- Clamps a steam pipe in the lid of a pressure cooker, seals the joint, and keeps food from blocking the pipe.
- Datum: underside of the lid; depths go down.
- Pipe: 10 mm shank in a 10.2 mm hole, plain to 2.6 mm deep, then M10 × 1 to its end at 15. Its bore is 4 mm.
- O-ring: 10 × 1.5 silicone, between lid, shank and nut. The nut must come to rest on the lid, so that tightening can't crush the ring.
- Steam up to 0.9 g/s must still reach the pipe when a piece of food covers the nut's lower end.
- 117 °C, food splashes, washing-up. Fitted with a spanner.
- 200,000 a year.

Food can lie flat against one opening, so the nut has three. A 4 mm hole leads through the floor, and one 3 mm cross-drilling makes two side inlets. These alone have 14.1 mm², more than the pipe's 12.6. They begin 2.3 mm below the pipe's end and open into a chamber that the thread's tapping bore leaves there.

It is turned from 16 mm hexagon bar in aluminium 6061-T6, 24 mm long. The bar's own flats take the spanner.

At the mouth, a 45° chamfer with 2.1 mm legs forms the O-ring's gland. Its section is 2.2 mm² for a cord of 1.8 mm², so the ring is pressed on lid and shank but has somewhere to go when the nut's rim lands on the lid. The bore is relieved to 10.2 mm for the first 4 mm, which clears the plain shank. The thread runs on to 16.5 mm, past the pipe's end.

The model, in CadQuery:

```python
"""Vent nut."""

import math

import cadquery as cq

valve_thread, valve_pitch, valve_hole, valve_af, cord = 10, 1, 10.2, 16, 1.5
gland_leg = 1.4 * cord
vent_bore = 4
vent_nut_h, vent_nut_depth, vent_nut_thread, vent_nut_relief, inlet_d, inlet_z = 24, 21, 16.5, 4, 3, 18.8


def turned(*points):
    """A solid about Z from an outline of (radius, height)."""
    return cq.Workplane("XZ").polyline(points).close().revolve(360, (0, 0, 0), (0, 1, 0))


def hexagon(af, height):
    """A hexagon on z = 0 with its corners chamfered at both ends."""
    face, c = af / 2 - 0.1, af / 10
    return (
        cq.Workplane("XY")
        .polygon(6, af / math.cos(math.radians(30)))
        .extrude(height)
        .intersect(turned((0, 0), (face, 0), (face + c, c * 0.6), (face + c, height - c * 0.6), (face, height), (0, height)))
    )


nut = (  # hangs from z = 0
    hexagon(valve_af, vent_nut_h)
    .translate((0, 0, -vent_nut_h))
    .faces(">Z").workplane(origin=(0, 0, 0)).hole(valve_thread - valve_pitch, vent_nut_depth)
    .faces(">Z").workplane(origin=(0, 0, 0)).hole(valve_thread, vent_nut_thread)  # M10 x 1
    .faces(">Z").workplane(origin=(0, 0, 0)).hole(valve_hole, vent_nut_relief)
    .faces(">Z").workplane(origin=(0, 0, 0)).hole(vent_bore)
    .cut(turned((0, 0), (valve_thread / 2 + gland_leg, 0), (valve_thread / 2, -gland_leg), (0, -gland_leg)))  # presses the O-ring on lid and plain shank
    .cut(cq.Workplane("XZ", origin=(0, 0, -inlet_z)).circle(inlet_d / 2).extrude(valve_af, both=True))
)

result = nut
```
